- Job: passes a small motor's torque to the gear wheel on the lead screw of a handheld pipette.
- Motor shaft: 2 mm diameter, with a flat that leaves 1.7 mm across. The flat is 4.4 mm long from the shaft's tip, which is the datum.
- Gear wheel: acetal, 60 teeth, module 0.4, 20° pressure angle, profile shift -0.3. Centre distance 14.45 mm. Its teeth run past the tip and end 4.2 mm along the shaft.
- A lip on the wheel passes 0.5 mm in front of the shaft's tip and overlaps the pinion's teeth.
- Motor side: a plate stands 6.2 mm from the tip.
- Ratio: 5:1.
- Load: 4.2 N mm at the motor's current limit, both ways, at up to about 90 turns a second.
- Inside a housing at 15 to 40 °C.
- Quantity: 8,000 a year.

A 5:1 ratio against 60 teeth fixes 12 teeth. So few would be undercut at 20°: the least shift that avoids it is 1 - 12 × sin²20° / 2 = 0.298, so I use 0.3. It also balances the wheel's -0.3, and the tips keep 0.15 mm from the opposite roots.

The pinion is injection moulded in PA6, a different plastic from the acetal wheel that it rubs on. The gate is on the end face, clear of the tooth flanks.

- **Load:** 4.2 N mm / 2.4 mm = 1.75 N on a tooth. Over 4.2 mm of engaged width, with a form factor of 0.25, that is 1.75 / (4.2 × 0.4 × 0.25) = 4.2 N/mm², which is little for nylon.
- **Bore:** D-shaped, so the flat carries the torque. It is 1.945 mm round, a light press on the 2 mm shaft. The wheel's lip stops the pinion if the press relaxes.
- **Length:** 4.4 mm, the whole of the flat.

The model, in FreeCAD:

```python
"""Pinion."""

import math
import FreeCAD as App
import Part
from FreeCAD import Vector

MODULE = 0.4
PINION_TEETH = 12
SHIFT = 0.3
BACKLASH = 0.04
PINION_W = 4.4
MOTOR_SHAFT = 2
MOTOR_FLAT = 1.7


def gear_outline(teeth, shift):
    """Involute teeth of 20 degrees, the first on +X."""
    pitch, pressure = MODULE * teeth / 2, math.radians(20)
    base, root, tip = pitch * math.cos(pressure), pitch + MODULE * (shift - 1.25), pitch + MODULE * (shift + 1)
    half = (MODULE * (math.pi / 2 + 2 * shift * math.tan(pressure)) - BACKLASH) / (2 * pitch) + math.tan(pressure) - pressure

    def point(r, side, k):
        roll = math.acos(min(base / r, 1))
        angle = side * (half - math.tan(roll) + roll) + 2 * math.pi * k / teeth
        return Vector(r * math.cos(angle), r * math.sin(angle), 0)

    middle = (root + tip) / 2
    edges = []
    for k in range(teeth):
        edges += [
            Part.Arc(*[point(r, -1, k) for r in (root, middle, tip)]).toShape(),
            Part.LineSegment(point(tip, -1, k), point(tip, 1, k)).toShape(),
            Part.Arc(*[point(r, 1, k) for r in (tip, middle, root)]).toShape(),
            Part.LineSegment(point(root, 1, k), point(root, -1, (k + 1) % teeth)).toShape(),
        ]
    return Part.Face(Part.Wire(edges))


def make_motor_shaft(under=0):
    shaft = Part.makeCylinder((MOTOR_SHAFT - under) / 2, PINION_W)
    flat = Part.makeBox(2, 2, 2 * PINION_W, Vector(MOTOR_FLAT - MOTOR_SHAFT / 2, -1, -PINION_W / 2))
    return shaft.cut(flat)


pinion = gear_outline(PINION_TEETH, SHIFT).extrude(Vector(0, 0, PINION_W))
pinion = pinion.cut(make_motor_shaft(under=0.055))

result = pinion
Part.show(result)
```
